- The driven pivot of a robot's wrist: it passes the bend reducer's torque into the wrist body, and runs in one of the wrist's two main bearings.
- Datum: the wrist body's flat side, z = 0, outward positive.
- Wrist body: 10 mm bore; six M3 threads on a 17 mm circle; two 3 mm dowel holes on an 18.5 mm circle, each midway between two threads.
- Bearing 25 × 37 × 7, from z = 4.75 to 11.75. Springs press its ring outward with 180 N.
- The reducer's flexible cup sits at z = 12.75, with an 11 mm bore in a 2 mm boss. The same screws and dowels pass through it.
- The fast input shaft ends here in a 4 × 9 × 4 bearing, which is tight on the shaft and must have a little end play. With the springs' push on, it lies from z = 10.55 to 14.55; without it, 0.25 mm further out.
- Peak torque 16 N m.
- Make 800 a year, for greased running.

Torque goes through two dowels, set 18.5 mm apart: 16 / 0.0185 = 865 N each, or 122 MPa. Their holes are reamed to a position of 0.02 mm so that both share the load, and C45 keeps them tight.

Everything round is turned: a 9.98 mm pilot in the wrist, a 25.01 mm journal, and a 28 mm collar, 1 mm thick, that takes the springs' push from the bearing and seats the cup on its other face.

A 10.98 mm spigot, 1.8 mm long, centres the cup. It also houses the input shaft's bearing, in a 9 mm seat with a wall of 1 mm. The seat is 4.3 mm deep for a 4 mm bearing, which gives the end play. A 7.5 mm relief behind it clears the shaft's end.

The model, in CadQuery:

```python
"""Drive trunnion. Here z runs outward from the middle of the wrist: the wrist body's flat side, z = 0 in the brief, is at z = 27.5."""

import cadquery as cq

LEAD_IN = 0.5
SLIP = 0.02  # a pilot, or a dowel that centres, is so much under its bore
BEARING_GRIP = 0.01  # a bearing's journal is so much over size; a ball bearing's outer ring slides in an H7 seat
CLEARANCE = {3: 3.4, 4: 4.5, 5: 5.5, 6: 6.6, 8: 9, 10: 11}
FORK_FACE = 28
BEND_LIP = 2
BEND_BEARING = (25, 37, 7)
WAVE_WASHER, WAVE_WASHERS, WAVE_HEIGHT = (30, 36.6, 0.4), 3, 1.7  # each gives 60 N at this height
FORK_GIVE = 0.25  # the preload draws the wrist so far toward the reducer; it comes off the drive trunnion's length
BEND_SPLINE_Y = -47
WRIST_HALF = 27.5
DRIVE_PILOT = 10
PILOT_BEARING = (4, 9, 4)
SET_DOWEL_PCD = 18.5
SET_BORE = 11
SET_BOSS_PCD = 17
SHORT_CUP = (4.5, 6.5, 2)


def turned(profile):
    """A half section in the XZ plane from corners (radius, z) or (radius, z, chamfer)."""
    points = []
    for k, corner in enumerate(profile):
        here = cq.Vector(*corner[:2])
        beside = [cq.Vector(*p[:2]) for p in (profile[k - 1], profile[(k + 1) % len(profile)])]
        points += [here + (p - here).normalized() * corner[2] for p in beside] if len(corner) > 2 else [here]
    return cq.Workplane("XZ").polyline(points).close()


SPRING_FLOOR = FORK_FACE + BEND_LIP
BEND_SEAT = SPRING_FLOOR + WAVE_HEIGHT + (WAVE_WASHERS - 1) * WAVE_WASHER[2] - FORK_GIVE
BEND_SEAT_END = BEND_SEAT + BEND_BEARING[2]

BOSS_PILOT_R = (SET_BORE - SLIP) / 2


def wrist_journal(pilot, bearing, shoulder, collar, foot=WRIST_HALF):
    """From the pilot in the wrist body to the collar that holds the bearing's inner ring"""
    r, seat = (pilot - SLIP) / 2, (bearing[0] + BEARING_GRIP) / 2
    return [(r, WRIST_HALF - 3, 0.3), (r, foot), (seat, foot, LEAD_IN), (seat, shoulder), (seat + 1.5, shoulder), (seat + 1.5, collar, 0.3)]


BEND_CUP_END = -BEND_SPLINE_Y - SHORT_CUP[1] - FORK_GIVE
PILOT_MOUTH = BEND_CUP_END + 1.8
PILOT_RACE = (PILOT_MOUTH + FORK_GIVE - PILOT_BEARING[2], PILOT_MOUTH + FORK_GIVE)
PILOT_FLOOR = PILOT_MOUTH - PILOT_BEARING[2] - 0.3
DRIVE_TRUNNION = [
    (0, WRIST_HALF - 3),
    *wrist_journal(DRIVE_PILOT, BEND_BEARING, BEND_SEAT_END, BEND_CUP_END),
    (BOSS_PILOT_R, BEND_CUP_END),
    (BOSS_PILOT_R, PILOT_MOUTH, 0.3),
    (PILOT_BEARING[1] / 2, PILOT_MOUTH, 0.3),
    (PILOT_BEARING[1] / 2, PILOT_FLOOR),
    (3.75, PILOT_FLOOR),
    (3.75, PILOT_RACE[0] - 2),
    (0, PILOT_RACE[0] - 2),
]

result = turned(DRIVE_TRUNNION).revolve(360, (0, 0), (0, 1))

# screw holes
result = (
    result.copyWorkplane(cq.Workplane("XY", origin=(0, 0, BEND_CUP_END)))
    .polarArray(SET_BOSS_PCD / 2, 0, 360, 6)
    .hole(CLEARANCE[3], BEND_CUP_END - WRIST_HALF)
)

# flexspline dowels
result = (
    result.copyWorkplane(cq.Workplane("XY", origin=(0, 0, BEND_CUP_END)))
    .polarArray(SET_DOWEL_PCD / 2, 90, 360, 2)
    .hole(3, BEND_CUP_END - WRIST_HALF)
)
```
